This bracket joins a walking robot's sole to its ankle motor, which tilts the foot 40 degrees either way.

From the motor's axis (running fore and aft; y outward, z up):

- Disc faces at x = ±19.6, 20 mm across, M2 threads on a 14 mm circle, centre screw head 7.97 mm wide.
- Motor case between them, 24 mm high, reaching 33 mm outward and 12 mm inward, with 3 mm corner radii. It tilts against the foot, and the sole has a well from y = 12 to 23 and x = -18.2 to 18.2 for its outer end.
- Sole: top face at z = -28, outer edge at y = 84. Countersunk M2 x 4 screws come up through its 2 mm plate at x = ±10, y = -5.5 and 3.5.
- Loads: the robot's 19 N on the sole's outer edge; 2.45 N m stall torque.
- Quantity: two per robot, 600 a year.

At 40 degrees the motor's outer end swings down to z = -29, below the sole's top, at about y = 17. No web can lie there. So the bracket is a U whose web stops at y = 8, with a triangular upright on each disc. It is 2 mm 5052-H32 sheet, laser-cut and folded, and the 8 mm eyes are reamed in line afterwards.

The short web alone would hold the sole badly. With 19 N at the outer edge, the sole would pry about the web's end, 76 mm from the load and only 9 mm from the middle of the screws: some 160 N of pull. I let both uprights run on outward and stand on the sole from y = 10 to 24. The sole now pries about y = 24, with 60 mm against 25 mm, and the pull falls to about 45 N over four screws.

The web is tapped M2, so no nuts stand under the motor.

The part in build123d (millimetres):

```python
"""Foot bracket."""

from math import acos, atan2, cos, hypot, pi, sin
from build123d import *

T = 2
M2 = 2
M2_FITTED = 2.15
M2_CLEAR = 2.4
SERVO_D = 34
CASE = SERVO_D / 2
DISC_D = 20
DISC_UP = 2.6
DISC_PCD = 14
DISC_EYE = 8
FORK = CASE + DISC_UP  # half the width over both discs; a fork's legs spring over their chamfers
EAR_R = DISC_D / 2
ANKLE_H = 30
EAR_OUT = 24
SOLE_BOLTS = [(x, y) for x in (-10, 10) for y in (-5.5, 3.5)]
FOOT_WEB = 8
X = Vector(1, 0, 0)
Z = Vector(0, 0, 1)


def wrap(*discs):
    """The outline of a band drawn anticlockwise round discs (x, y, r): r = 0 is a corner, r < 0 a hollow."""
    spans = []
    for (x0, y0, r0), (x1, y1, r1) in zip(discs, discs[1:] + discs[:1]):
        spans.append(atan2(y1 - y0, x1 - x0) - acos((r0 - r1) / hypot(x1 - x0, y1 - y0)))
    edges = []
    for k, (x, y, r) in enumerate(discs):
        before, after, (x1, y1, r1) = spans[k - 1], spans[k], discs[(k + 1) % len(discs)]
        turn = (after - before) % (2 * pi) - (2 * pi if r < 0 else 0)
        arc = [Vector(x + r * cos(before + f * turn), y + r * sin(before + f * turn)) for f in (0, 0.5, 1)]
        if r:
            edges.append(Edge.make_three_point_arc(*arc))
        edges.append(Edge.make_line(arc[2], (x1 + r1 * cos(after), y1 + r1 * sin(after))))
    return Face(Wire(edges))


def fold(start, end, u, v, t=T):
    """A right-angle fold about the line start-end, from direction u round to direction v."""
    a, b = Vector(start), Vector(end)
    section = Face(Wire.make_polygon([a + u * t, b + u * t, b + u * 2 * t, a + u * 2 * t]))
    return Solid.revolve(section, 90, Axis(a, u.cross(v)))


def disc_holes(x=0, y=0):
    """What mates with a servo disc: a reamed eye for its pilot, and eight M2 holes on a 14 circle, of which one is drilled close, in one jig with the eye, and clocks the bracket."""
    with BuildSketch() as holes:
        with Locations((x, y)):
            Circle(DISC_EYE / 2)
            with PolarLocations(DISC_PCD / 2, 1, start_angle=45):
                Circle(M2_FITTED / 2)
            with PolarLocations(DISC_PCD / 2, 7, start_angle=90, angular_range=315):
                Circle(M2_CLEAR / 2)
    return holes.sketch


low, flat = T - ANKLE_H, FORK - T
with BuildPart() as bracket:
    with BuildSketch(Plane.YZ.offset(FORK)):
        add(wrap((-EAR_R, low + 2 * T, 0), (EAR_OUT, low + 2 * T, 0), (0, 0, EAR_R)))
        with Locations((EAR_OUT, low)):
            Rectangle(EAR_OUT - FOOT_WEB - T, 2 * T, align=(Align.MAX, Align.MIN))  # stands on the sole
        add(disc_holes(), mode=Mode.SUBTRACT)
    extrude(amount=T)
    add(fold((flat, -EAR_R, low + 2 * T), (flat, FOOT_WEB, low + 2 * T), X, -Z))
    mirror(about=Plane.YZ)
    with BuildSketch(Plane.XY.offset(low)):
        with Locations((0, (FOOT_WEB - EAR_R) / 2)):
            Rectangle(2 * flat, FOOT_WEB + EAR_R)
        with Locations(*SOLE_BOLTS):
            Circle(M2 / 2, mode=Mode.SUBTRACT)
    extrude(amount=T)

result = bracket.part
```
